A soft exercise glove bends the thumb by pushing on a flat cloth backing that lies along the thumb's back. This part is the pocket that holds the thumb to that backing. The backing is 67 mm long from mouth to tip, 31 mm wide at the mouth and 27 mm at the tip, where its corners are rounded; the pocket is sewn to its edge along both sides and round the tip. The thumb with its fleshy root is up to 25 mm deep at the mouth, and it bends by up to 60° inside the pocket. It presses with about 3 N at the tip. The pocket touches skin and sweat, must go onto a limp thumb, and must not dig into the ball of the thumb. 20,000 are needed a year.

The pocket has to stretch with a bending thumb and lie softly on skin, so it is 2 mm stretch neoprene with knitted faces. One panel is stretched over a thumb-shaped last and trimmed with a knife. That gives a smooth crown, with no seam where the thumb presses.

The room is about 27 mm deep where the crown begins, over the 25 mm asked, and falls toward the tip. The last 13 mm round off to follow the backing's end. Inside, the pocket is about 26 mm wide at the mouth, since the cloth's own thickness comes off the backing's 31 mm.

The mouth is cut on a slant: at the crown it lies about 15 mm further forward than at the seam. This keeps the edge off the ball of the thumb and opens the mouth for a limp thumb, while the sides still hold along the full backing.

The part in FreeCAD (millimetres):

```python
"""Thumb cap. The pocket for the thumb: one panel. Its origin lies on the backing's inner face at the thumb's end joint,
29.5 from the mouth and 37.5 from the tip, with x toward the tip and z toward the thumb."""

import math
import FreeCAD as App
import Part
from FreeCAD import Vector

CLOTH = 2  # stretch neoprene between two knitted faces; it bends about the inner one, which gives little along a finger
STALLS = {"thumb": (31, 27, 10, 19, 28, 2)}
THUMB_MOUTH_SLANT = 16  # the crown of the thumb's cap ends so far ahead of its seam
MOUNT_L = 16
TIP_L = 14
FOLDS_L = {"long": 23}

CAP_SKIRT, CAP_NOSE = 5, 13  # a cap's arches spring so far under its backing, and its end rounds off over this length
CAP_SNUB = {"thumb": 5}  # fills out its tall cap near the tip, by about 3 at most
LAST_STEPS = [-2.5, -1, 0.5, 2.5, 5, 8, 11.5, 15, *range(19, 80, 4)]  # from the end of a finger last to each of its sections


def cap_legs(digit):
    """The lengths from the end joint's knee back to the mouth and on to the tip."""
    run, (_, _, mouth, tip, *_) = (MOUNT_L + FOLDS_L["long"]) / 2, STALLS[digit]
    return run + mouth, run + (TIP_L - MOUNT_L) / 2 + tip


def arch(x, half, high):
    """The upper half of an ellipse across the finger, from +y over the top to -y."""
    center = Vector(x, 0, -CAP_SKIRT)
    top = center + Vector(0, 0, high)
    if half >= high:
        return Part.Ellipse(center + Vector(0, half, 0), top, center).toShape(0, math.pi)
    return Part.Ellipse(top, center - Vector(0, half, 0), center).toShape(-math.pi / 2, math.pi / 2)


def finger_last(digit):
    """The room in a cap, which flattens and narrows toward the tip. It runs on past the mouth and under the backing."""
    (mouth_w, tip_w, _, _, room, fullness), (behind, ahead) = STALLS[digit], cap_legs(digit)
    start, end = -behind, ahead - 1.4 * CLOTH
    sections = []
    for back in (step for step in LAST_STEPS if step < end - start + 8):
        rise = 1 - max(1 - back / (end - start), 0) ** fullness
        high = CAP_SKIRT + room * rise + CAP_SNUB.get(digit, 0) * max(math.tanh(back / 7), 0) * (1 - rise)
        rim = ((tip_w + (mouth_w - tip_w) * back / (end - start)) / 2 - 1.15 * CLOTH) ** 2 * (1 - max(1 - back / CAP_NOSE, 0) ** 2.6)
        half = math.sqrt(rim / (1 - (CAP_SKIRT / high) ** 2))
        x = end - back
        skirt = Part.makePolygon([
            Vector(x, -half, -CAP_SKIRT),
            Vector(x, -half - 1, -CAP_SKIRT - 24),
            Vector(x, half + 1, -CAP_SKIRT - 24),
            Vector(x, half, -CAP_SKIRT),
        ])
        sections.append(Part.Wire([arch(x, half, high), *skirt.Edges]))
    return Part.makeLoft(sections, True, False, False, 8)


def cap_block(digit):
    """What the knife leaves of the space about a cap: all above the backing and ahead of the mouth."""
    (behind, ahead), (width, _, _, _, room, _) = cap_legs(digit), STALLS[digit]
    top = room + CLOTH
    edge = [Vector(THUMB_MOUTH_SLANT * (k / 8) ** 1.4 - behind, -width, top * k / 8) for k in range(10)]
    front = ahead + CAP_NOSE
    outline = [*edge, Vector(front, -width, edge[-1].z), Vector(front, -width, 0), edge[0]]
    return Part.Face(Part.makePolygon(outline)).extrude(Vector(0, 2 * width, 0))


digit = "thumb"

# the arched face of the last is the cloth's inner face
crown = max(finger_last(digit).Faces, key=lambda face: face.CenterOfMass.z)
outside = crown.makeOffsetShape(CLOTH, 1e-5, inter=True, join=2).Faces[0]

# both faces split the block into the room, the cloth and the space around; the cloth is by far the smallest
pieces, _ = cap_block(digit).generalFuse([crown, outside])
cap = min(pieces.Solids, key=lambda solid: solid.Volume)

result = cap
Part.show(result)
```
